A carton sealer's bed has idler rollers between two side walls. This part holds the axle ends along one wall. Lengths run from the first roller.
- Axles: 12 mm round, wall to wall, one end sprung to go in by 7 mm so that it can leave its hole. At the 19th to 25th places two short ones, sprung alike, run from the walls to a tape head's seat in the middle.
- 32 places at a pitch of 60 mm; the 8th, 27th, 29th and 30th stay empty, as other parts pass there.
- Two M10 nuts (18.5 mm across corners, 8.4 high) stand on the wall at 455 and 1,593 mm, 16 mm below the axle line.
- Cartons of 25 kg rest on about six rollers.
- The same part on both walls; 60 a year.

With some 20 N at each axle end, position matters and strength doesn't. I laser cut one strip, 1,900 x 30 x 6 in S235, and weld it to the wall. Its 28 holes of 12.3 all come from one program, so the rollers lie level and parallel. It runs 20 past the first and last roller.

The 6 mm makes a pocket against the wall, and the sprung axle end can leave it with 1 mm to spare.

The two nuts reach to within 7 mm of the axle line, so a plain strip would sit on them. I cut two notches in the lower edge, 26 wide and 11 deep. They leave 19 mm of height and clear the nuts by almost 3. Both fall between holes. The same strip fits either wall, as either of its faces can be welded against one.

The part in build123d (millimetres):

```python
"""Sealer axle strip. y runs along it, with the first roller at y = 2530; z = 0 is the axle line."""

from build123d import *

def both(half, middle=0):
    return (middle - half, middle + half)


X, Y, Z = Vector(1, 0, 0), Vector(0, 1, 0), Vector(0, 0, 1)
EDGE_BREAK = 0.3
PITCH_06B = 9.525
AXLE_D = 12
STRIP_T = 6  # the strip inside each channel that carries the axles
SEALER_DRIVE_Y = 4240
SEALER_HANGERS = (-1290, -1290 + 119.5 * PITCH_06B)
CROSS_DY = 35
SEALER_YS = (2490, 4440)
BED_PITCH = 60
BED_FIRST_Y = 2530
SHORT_ROLLER_YS = [BED_FIRST_Y + k * BED_PITCH for k in range(18, 25)]  # beside the tape head
LONG_ROLLER_YS = [BED_FIRST_Y + k * BED_PITCH for k in range(32) if k not in (7, *range(18, 25), 26, 28, 29)]  # none where hangers and motors pass


def at(point, way=Z, side=None):
    """The place at point whose z runs along way and whose x runs along side."""
    way = Vector(way)
    return Plane(Vector(point), x_dir=side or (Y if abs(way.X) > 0.9 else X), z_dir=way).location


def each(points, way=Z, side=None):
    return [at(point, way, side) for point in points]


def grid(xs, ys, zs):
    listed = lambda v: v if isinstance(v, (list, tuple, range)) else [v]
    return [(x, y, z) for x in listed(xs) for y in listed(ys) for z in listed(zs)]


CUT = Mode.SUBTRACT
BASE = (Align.CENTER, Align.CENTER, Align.MIN)


def across(way, level=0):
    """The sketch plane across an axis: y and z across X, x and z across Y, x and y across Z."""
    return Plane.YZ.offset(level) if way == X else Plane.XZ.offset(-level) if way == Y else Plane.XY.offset(level)


def block(xs, ys, zs, mode=Mode.ADD):
    with Locations((min(xs), min(ys), min(zs))):
        Box(*(max(v) - min(v) for v in (xs, ys, zs)), align=Align.MIN, mode=mode)


def pegs(d, points, way, length, mode=Mode.ADD):
    with Locations(*each(points, way)):
        Cylinder(d / 2, length, align=BASE, mode=mode)


def holes(d, points, way, depth):
    pegs(d, points, way, depth, CUT)


def outline(corners, way, levels, r=0, mode=Mode.ADD):
    """A polygon across an axis, with corners rounded to r, extruded between two levels."""
    with BuildSketch(across(way, min(levels)), mode=Mode.PRIVATE) as section:
        with BuildLine():
            Polyline(*corners, close=True)
        make_face()
        if r:
            fillet(section.vertices(), r)
    extrude(section.sketch, amount=max(levels) - min(levels), dir=way, mode=mode)


def slab(us, vs, way, levels, r=0, mode=Mode.ADD):
    outline([(us[0], vs[0]), (us[1], vs[0]), (us[1], vs[1]), (us[0], vs[1])], way, levels, r, mode)


def break_edges(sheet, open_holes=()):
    """Breaks the outline and the cut-outs of a piece of sheet, and its holes of the sizes given, on both faces."""
    if EDGE_BREAK:
        rims = {face: set(face.edges()) for face in sheet.faces()}
        skin = list(sheet.faces().group_by(SortBy.AREA, tol_digits=1)[-1])
        for face in skin:  # on round each bend
            skin += [other for other in rims if other not in skin and any(face.normal_at(e @ 0.5).dot(other.normal_at(e @ 0.5)) > 0.999 for e in rims[face] & rims[other])]
        cut = [edge for edge in sheet.edges() if sum(edge in rims[face] for face in skin) == 1]
        chamfer([edge for edge in cut if not edge.is_closed or round(2 * edge.radius, 1) in open_holes], EDGE_BREAK)


with BuildPart() as strip:
    slab((SEALER_YS[0] + 20, SEALER_YS[1] - 30), both(15), X, both(STRIP_T / 2), 2)
    holes(AXLE_D + 0.3, grid(-STRIP_T / 2, LONG_ROLLER_YS + SHORT_ROLLER_YS, 0), X, STRIP_T)
    for y in SEALER_HANGERS:  # clear of the bearing units' nuts
        block(both(STRIP_T / 2), both(13, SEALER_DRIVE_Y + y + CROSS_DY), (-15, -4), CUT)
    break_edges(strip)

result = strip.part
```
